On each planter row, two 380 mm discs cut the seed furrow. One central piece must carry both from the row's floor plate. Datum: the row's lower front pivot, x rearward, z up. The floor's underside is at z = 20. The disc axles are 30 mm round stubs, welded to either side of your piece at (286, -272). The discs' inner faces stand 16.6 mm from the middle plane there, and lean together by 5 degrees each until they touch 190 mm away, forward and 50 degrees down. A 22 mm seed tube runs behind: its centre passes (220, -12) and slants 25 degrees rearward. A seed-firming point is welded underneath at z = -298, from x = 262 to 316. If one row catches a root, 7.3 kN pulls it rearward at z = -440. Abrasive soil. We make 20 yearly.

Everything here happens in a narrow wedge between two discs, so the piece is a single flat plate on edge. It is 20 mm thick, laser-cut from S235, welded in and painted.

It slants rearward by 25 degrees, parallel to the seed tube, and stays about 14 to 16 mm ahead of it. At the floor it is 83 mm long. A root at z = -440 bends it there with 7.3 x 0.46 = 3.4 kN m. Square to the slant the section is 75 x 20, so the stress is about 180 MPa, below the 225 at which S235 yields in this thickness.

The foot ends 26 mm under the stubs' centre, which leaves 11 mm below each stub for its weld; behind the stub there are almost 9. Its front corner is rounded by 26 mm. There the discs have closed to about 13 mm from the middle, still almost 3 mm clear of the plate. The flat lower edge takes the firming point.

The model, in FreeCAD:

```python
"""Opener blade, drawn in side view from the brief's pivot: x runs rearward, y is the brief's z, and the thickness runs from z = 0 to 20, so the middle plane is z = 10."""

import FreeCAD as App
import Part
from FreeCAD import Vector

LINK_T = 20
FLOOR_Z = 20
OPENER = (286, -272)

x, z = OPENER
# corners (x, y, its own radius)
points = [(95, FLOOR_Z, 0), (x - 42, z - 26, 26), (x + 38, z - 26, 4), (178, FLOOR_Z, 0)]

corners = [Vector(px, py, 0) for px, py, r in points]
part = Part.Face(Part.makePolygon(corners + corners[:1])).extrude(Vector(0, 0, LINK_T))

for px, py, r in points:
    if r:
        middle = Vector(px, py, LINK_T / 2)
        part = part.makeFillet(r, [e for e in part.Edges if e.CenterOfMass.distanceToPoint(middle) < 0.01])

result = part
Part.show(result)
```
